Below a camera's focus rail hangs a small stepper motor with its wiring plug underneath. Both need a cover that keeps fingers and loose cables away.

Datum: the motor shaft's axis; heights run down from the top of the mounting flange.

- Flange: 45.6 mm wide, from 22.5 mm in front of the axis to 27 mm behind, 6 mm thick, corners of 1.5 mm radius. It has an M3 thread in each side, level with the axis and 3 mm down.
- Motor: 42.3 mm square, 34 mm long, under the flange. It warms up in use, and thin wires pass down both sides.
- Plug: 18 mm wide and 7 mm high, bonded under the motor, its middle 12 mm behind the axis. Its 4 mm cable leaves to the left through a grommet for a 6 mm hole in a 1.5 mm wall.
- A camera's lens may travel past as near as 29.5 mm in front of the axis.
- 40 a year; it must come off for service.

Forty covers a year don't pay for a mould, and a folded sheet box would need corner joints. Powder-printed PA12 gives a closed cup in one piece with no tool.

The wall is 1.5 mm, which is what the grommet grips. The inside is 0.2 mm larger than the flange all round, so the cover slides on from below and two M3 screws hold it. Its front then stands 24.2 mm from the axis, 5.3 mm clear of the lens.

Height follows the stack: 6 mm flange, 34 mm motor, 7 mm plug and 1.5 mm floor make 48.5 mm. I make it 50 mm, so the plug has 1.5 mm to spare. The grommet's hole is level with the plug's middle, and the cable runs straight out.

Five slots of 28 x 2.5 mm in the floor let air in under the motor. The flange closes the top to a 0.2 mm gap, so with these slots alone the warm air would stay round the motor. Each side wall therefore has an upright slot of 28 x 2.5 mm, its middle 23.5 mm behind the axis, from 8 to 36 mm down; it opens into the 6 mm gap behind the motor. The lower outside edge is rounded.

The model, in OpenSCAD:

```openscad
// Motor cover. The origin lies on the motor shaft's axis, at the underside of the floor; z points up, with the flange's top at HOUSING_H, and -y points to the front.

$fn = 96;

CLEARANCE_M3 = 3.4;
MOTOR_L = 34;
FLANGE_W = 45.6;
FLANGE_FRONT = -22.5;
FLANGE_BACK = 27;
FLANGE_T = 6;
FLANGE_R = 1.5;
HOUSING_WALL = 1.5;
HOUSING_PLAY = 0.2;
HOUSING_H = 50;
HOUSING_VENTS = 5;
HOUSING_OUTLET_Y = 23.5;  // the middle of the side walls' slots, in the gap behind the motor
HOUSING_OUTLET_Z = HOUSING_H - 22;
GROMMET_HOLE = 6;
GROMMET_Y = 12;
INLINE_H = 7;
GROMMET_Z = HOUSING_H - FLANGE_T - MOTOR_L - INLINE_H / 2;

HOUSING_X = FLANGE_W / 2 + HOUSING_PLAY + HOUSING_WALL;

inner_w = FLANGE_W + 2 * HOUSING_PLAY;
inner_d = FLANGE_BACK - FLANGE_FRONT + 2 * HOUSING_PLAY;
middle = (FLANGE_FRONT + FLANGE_BACK) / 2;
eps = 0.01;

// Hulls its child, set at the centres of the four rounded corners.
module corners() {
    hull()
        for (x = [-1, 1], y = [-1, 1])
            translate([x * (inner_w / 2 - FLANGE_R), middle + y * (inner_d / 2 - FLANGE_R), 0])
                children();
}

// A corner of the housing, with its lower edge rounded.
module corner_post() {
    r = FLANGE_R + HOUSING_WALL;
    rotate_extrude()
        hull() {
            square([r - HOUSING_WALL, HOUSING_WALL]);
            translate([r - HOUSING_WALL, HOUSING_WALL]) circle(HOUSING_WALL);
            translate([0, HOUSING_WALL]) square([r, HOUSING_H - HOUSING_WALL]);
        }
}

// A slot along y, with its overall length and width.
module slot(l, w) {
    hull()
        for (s = [-1, 1])
            translate([0, s * (l - w) / 2]) circle(d = w);
}

difference() {
    corners() corner_post();

    translate([0, 0, HOUSING_WALL])
        corners() cylinder(r = FLANGE_R, h = HOUSING_H);

    for (i = [0 : HOUSING_VENTS - 1])
        translate([6 * (i - (HOUSING_VENTS - 1) / 2), 0, -eps])
            linear_extrude(HOUSING_WALL + 2 * eps) slot(28, 2.5);

    // the warm air leaves through both side walls
    rotate([90, 0, 90])
        linear_extrude(2 * (HOUSING_X + eps), center = true)
            translate([HOUSING_OUTLET_Y, HOUSING_OUTLET_Z]) slot(28, 2.5);

    // screw holes in both side walls
    translate([0, 0, HOUSING_H - FLANGE_T / 2])
        rotate([0, 90, 0])
            cylinder(d = CLEARANCE_M3, h = 2 * (HOUSING_X + eps), center = true);

    // grommet hole in the left wall
    translate([-HOUSING_X - eps, GROMMET_Y, GROMMET_Z])
        rotate([0, 90, 0])
            cylinder(d = GROMMET_HOLE, h = HOUSING_WALL + 2 * eps);
}
```
